We need a rear closure for a robot joint's drive. It shields two magnetic encoder rings, and holds their sensors and a bearing. Distances count backward from the brake's rear face.

- **Brake:** 56 mm across, with a rear spigot 46.26 mm across that begins 1.5 mm forward. Three M2.5 × 25 screws on a 51 mm circle, at 90, 210 and 330°, pass through it into threads that begin 13 mm forward.
- **Rings:** up to 44.8 mm across, ending at 5. Two sensors, 1 mm thick, must face them across 0.5 mm. Their sockets, 6 × 2.9 mm and 4.3 high, point backward, 16.75 mm out at 30 and 150°, and are plugged from outside.
- **Bearing:** 27 mm outside, from 7.5 to 11.5, bonded; a light load. A 20 mm tube turns in it, and reaches it through the rings.
- **Cables:** some drives get a rubber grommet, 28 mm across and 3.5 long, behind the bearing. The brake's lead, 2.5 mm in its sleeve, leaves at 180°, 25.5 mm out, with its plug on.

Room: 57.5 mm across, 18 back. 200 a year.

The sensors' 0.5 mm gap and the bearing both depend on one axis and one depth, so I turn a shallow cup with a hub from 6061-T6 bar, then mill its openings.

The rim reaches 1.5 mm over the brake's spigot and centres the cup there. The inside is 46.3 mm across, 0.75 clear of the rings. Its floor lies at 6.5 mm: a 1 mm sensor bonded to it faces the rings at 5.5.

The cup ends at 8 mm. From there the screws cross 9.5 mm of cover and 11.5 of brake, and 4 mm of their length remains for the thread.

A hub 30 mm across runs on to 15.5. It holds the bearing in a 27.04 mm bore against a shoulder, and behind that a 27.8 mm seat squeezes the grommet by 0.2.

Two slots, 9 × 3.3 mm, let the sensors' sockets through the floor. The brake's lead gets a notch open to the rim, since its plug could not pass a closed hole of that size.

The model, in CadQuery:

```python
"""Encoder cover 25. Centred on the brake; shields the encoder rings, and carries the read heads, the output tube's rear bearing and a roll joint's grommet.

The brake's rear face lies at z = -53, and backward is -z.
"""

import cadquery as cq

PLAY = 0.04  # of pilots and bonded seats, off the shaft
EDGE = 0.3
CLEARANCE = {2: 2.4, 2.5: 2.9, 3: 3.4, 4: 4.5, 5: 5.5, 8: 9}
BEARING_WIDTH = 4
BRAKE_REBATE = 1.5
COVER_FLOOR = 6.5
COVER_PLATE = 8
COVER_LONG = 11.5
HEAD_ANGLES = [30, 150]
HEAD_WINDOW = (9, 3.3)
STEP = 0.4  # of the shoulders that stop the output ring and the rear grommet
BRAKE_ANGLES = [90, 210, 330]
THIN_LEAD = 1.5  # two cores of 0.76 to a GH plug, or up to four of 0.6 to an SH plug
SLEEVE_WALL = 0.5
REAR_GROMMET, REAR_GROMMET_GAP = 3.5, 0.5  # in the encoder cover

tube_bearing = 27
plate, housing = 6, 34
brake, brake_long, brake_screw = 56, 13, 2.5

brake_back = -plate - housing - brake_long
end = brake_back - COVER_LONG
tail = end - (REAR_GROMMET + REAR_GROMMET_GAP)
brake_circle = brake - 2 * brake_screw
encoder_room = brake_circle - CLEARANCE[brake_screw] - 1.8
cover_boss = tube_bearing + 3
encoder_radius = (cover_boss + HEAD_WINDOW[1]) / 2 + 0.1

bonded, seat = tube_bearing + PLAY, end + BEARING_WIDTH
grip, stop = tube_bearing + 2 * STEP, end - REAR_GROMMET_GAP
front, back, floor = brake_back + BRAKE_REBATE, brake_back - COVER_PLATE, brake_back - COVER_FLOOR

body = (
    cq.Workplane("XZ")
    .polyline([
        (encoder_room / 2, front),
        (brake / 2, front),
        (brake / 2, back + EDGE),
        (brake / 2 - EDGE, back),
        (cover_boss / 2, back),
        (cover_boss / 2, tail),
        (grip / 2, tail),
        (grip / 2, stop),
        (bonded / 2, stop),
        (bonded / 2, seat),
        (tube_bearing / 2 - 1, seat),
        (tube_bearing / 2 - 1, floor),
        (encoder_room / 2, floor),
    ])
    .close()
    .revolve(360, (0, 0, 0), (0, 1, 0))
    .faces("<Z or >Z")
    .edges()
    .chamfer(EDGE)
)

depth = COVER_PLATE + BRAKE_REBATE
rear = cq.Workplane("XY", origin=(0, 0, back))

# The read heads' sockets stand through the cover's floor, and are plugged from outside.
head_windows = (
    rear.polarArray(encoder_radius, HEAD_ANGLES[0], HEAD_ANGLES[1] - HEAD_ANGLES[0], len(HEAD_ANGLES))
    .slot2D(*HEAD_WINDOW, 90)
    .extrude(depth)
)

# Open to the rim, so that the brake's lead is laid in with its plug on.
notch_width = THIN_LEAD + 2 * SLEEVE_WALL + PLAY
brake_notch = (
    rear.center(-(brake_circle + brake) / 4, 0)
    .slot2D((brake - brake_circle) / 2 + notch_width, notch_width)
    .extrude(depth)
)

screw_holes = (
    cq.Workplane("XY", origin=(0, 0, back))
    .polarArray(brake_circle / 2, BRAKE_ANGLES[0], 360, len(BRAKE_ANGLES))
    .circle(CLEARANCE[brake_screw] / 2)
    .extrude(depth)
)

result = body.cut(head_windows).cut(brake_notch).cut(screw_holes)
```
